Body of the ball-screw drive that tilts a walking exoskeleton's foot sideways. Datum: swivel axis y crosses screw axis z; the rod leaves toward −z.

- Swings between cheeks 30.5 mm apart, on two 7 mm long sleeves, each held by an M5 × 12 screw on the swivel axis.
- Holds a 17 × 9 bearing at z = 13 to 22; thrust 1,400 N either way.
- A 19 mm nut and 19.6 mm rod head slide inside; the nut must stop at z = 9.5.
- A bush, 20.07 mm across and 9.5 long, is pressed in from z = −84.
- The rod's guide screw, head 5.5 mm, runs on +x from z = −16.3 to −44.8.
- A magnetic sensor, 42 × 7 mm, sits outside on −x from z = −56, within 11.5 mm of the axis, and reads a magnet in the rod.
- A gear case registers on a 32 mm diameter at z = 22, with three M3 on a 23 mm circle, turned 30° either way by leg.
- 20 a year.

Nearly every interface shares the screw's axis, so the barrel is turned and bored from 7075 bar, and flats, slot and threads are milled afterwards. Aluminium also lets the sensor read the magnet through the wall.

The tube is 24 mm over a 20 mm bore. Through slot and sensor flat about 124 mm² remains. It carries the 1,400 N only when the rod's head meets the bush, and then has a mean of 11 MPa. The head grows to 32 mm for the bearing and the gear case. Its flats are 30 mm apart, which leaves 0.25 mm to each cheek and 5 mm of wall for the M5 threads.

The bore ends at z = 9.5 and so forms the nut's stop. The slot is 5.6 mm wide and runs about 0.5 mm past the guide screw's head at both ends, so that screw only stops rotation. The sensor's flat, 11.4 mm from the axis, leaves 1.4 mm of wall. Six M3 threads instead of three let one barrel serve both legs.

CAD program (build123d, mm):

```python
"""Ankle barrel."""

import math
from build123d import *

PILOT_PLAY = 0.01
LEAD_IN = 0.4
PITCH = {2.5: 0.45, 3: 0.5, 4: 0.7, 5: 0.8, 6: 1.0}
CORE = {2.5: 2.05, 3: 2.5, 4: 3.3, 5: 4.2, 6: 5.0}
DRILL_POINT = 140
STROKE = {"hip": 34.5, "ankle": 28.5}
BARREL_END = {"hip": -66, "ankle": -84}
BARREL_D, BARREL_BORE, BARREL_HEAD, BARREL_FLAT, BARREL_TOP = 24, 20, 32, 15, 22
STROKE_SENSOR = (-56, -14)
SENSOR_FLAT = -11.4
THRUST_BEARING = (6, 17, 9)  # double-row angular contact 30/6-2RS
NUT_TOP = 9.5
GUIDE_SCREW_AT = -16.3
CASE_CIRCLE = 23
CASE_TURN = 30
SUB = Mode.SUBTRACT
X, Y, Z = Vector(1, 0, 0), Vector(0, 1, 0), Vector(0, 0, 1)


def polar(radius, angle):
    return radius * math.cos(math.radians(angle)), radius * math.sin(math.radians(angle))


def circle_of(diameter, count, start=0):
    """The points of a bolt circle."""
    return [polar(diameter / 2, start + 360 * k / count) for k in range(count)]


def joined_up(corners):
    """A face from corners, each one point or the three points of an arc, with straight lines between them."""
    edges = []
    for corner, following in zip(corners, corners[1:] + corners[:1]):
        if len(corner) == 3:
            edges.append(Edge.make_three_point_arc(*corner))
        if (following[0] - corner[-1]).length > 1e-6:
            edges.append(Edge.make_line(corner[-1], following[0]))
    return Face(Wire(edges))


def poly(*points):
    """A sketch through points (u, v), or (u, v, radius) where the corner is rounded."""
    corners = []
    for before, point, after in zip(points[-1:] + points[:-1], points, points[1:] + points[:1]):
        here, radius = Vector(*point[:2]), point[2] if len(point) > 2 else 0
        if not radius:
            corners.append([here])
            continue
        back, on = (Vector(*before[:2]) - here).normalized(), (Vector(*after[:2]) - here).normalized()
        half = math.acos(back.dot(on)) / 2
        run, inward = radius / math.tan(half), (back + on).normalized()
        corners.append([here + back * run, here + inward * (radius / math.sin(half) - radius), here + on * run])
    return joined_up(corners)


def rect(u0, u1, v0, v1, radius=0):
    return poly((u0, v0, radius), (u1, v0, radius), (u1, v1, radius), (u0, v1, radius))


def centred(width, height, radius=0):
    return rect(-width / 2, width / 2, -height / 2, height / 2, radius)


def plane_at(axis, level):
    """Sketches lie in (y, z), (x, z) or (x, y)."""
    return {"X": Plane.YZ.offset(level), "Y": Plane.XZ.offset(-level), "Z": Plane.XY.offset(level)}[axis]


def pad(axis, start, end, sketch, mode=Mode.ADD):
    """Extrudes a sketch along an axis."""
    extrude(plane_at(axis, start) * sketch, amount=abs(end - start), dir={"X": X, "Y": Y, "Z": Z}[axis] * math.copysign(1, end - start), mode=mode)


def cut(axis, start, end, sketch):
    pad(axis, start, end, sketch, SUB)


def spin(*points, at=(0, 0, 0), way=Z, mode=Mode.ADD):
    """Revolves a section of points (diameter, place on the axis), or (diameter, place, chamfer)."""
    flat, corners = [Vector(p[0] / 2, p[1]) for p in points], []
    for k, point in enumerate(points):
        near = (flat[k - 1], flat[(k + 1) % len(flat)])
        corners += [[flat[k] + (n - flat[k]).normalized() * point[2]] for n in near] if len(point) > 2 else [[flat[k]]]
    plane = Plane(at, z_dir=way)
    revolve(Plane(at, x_dir=plane.x_dir, z_dir=-plane.y_dir) * joined_up(corners), Axis(at, way), mode=mode)


def hole(at, way, *steps, lead=0, point=False):
    """A stepped hole from a face: each step is (diameter, depth); lead chamfers its mouth, and point adds the drill's cone."""
    section, depth = [(0, 0), *([(steps[0][0] + 2 * lead, 0)] if lead else [])], lead
    for diameter, end in steps:
        section += [(diameter, depth), (diameter, end)]
        depth = end
    tip = steps[-1][0] / 2 / math.tan(math.radians(DRILL_POINT / 2)) if point else 0
    spin(*section, (0, depth + tip), at=at, way=way, mode=SUB)


def tapped(at, way, size, engaged):
    """A blind thread for a screw that goes in so far."""
    thread = round(engaged + 2 * PITCH[size], 1)
    hole(at, way, (size, thread), (CORE[size], round(thread + 2 * PITCH[size], 1)), point=True)


joint = "ankle"

end, head, (_, seat, width) = BARREL_END[joint], BARREL_HEAD - PILOT_PLAY, THRUST_BEARING
slot = 2.8
with BuildPart() as part:
    spin((BARREL_BORE, end, LEAD_IN), (BARREL_D, end, 0.3), (BARREL_D, -13), (head, -9), (head, BARREL_TOP, 0.3), (seat, BARREL_TOP, 0.3),
         (seat, BARREL_TOP - width), (seat - 2.5, BARREL_TOP - width), (seat - 2.5, NUT_TOP), (BARREL_BORE, NUT_TOP))
    pad("Z", end, BARREL_TOP, centred(40, 2 * BARREL_FLAT), Mode.INTERSECT)
    cut("X", 0, BARREL_HEAD, rect(-slot, slot, GUIDE_SCREW_AT - STROKE[joint] - slot - 0.5, GUIDE_SCREW_AT + slot + 0.5, slot))
    cut("Z", STROKE_SENSOR[0] - 0.5, STROKE_SENSOR[1] + 0.5, rect(-BARREL_D, SENSOR_FLAT, -5, 5))
    hole((0, BARREL_FLAT, 0), -Y, (5, 2 * BARREL_FLAT))
    for x, y in circle_of(CASE_CIRCLE, 6, CASE_TURN):
        tapped((x, y, BARREL_TOP), -Z, 3, 5.5)

result = part.part
```
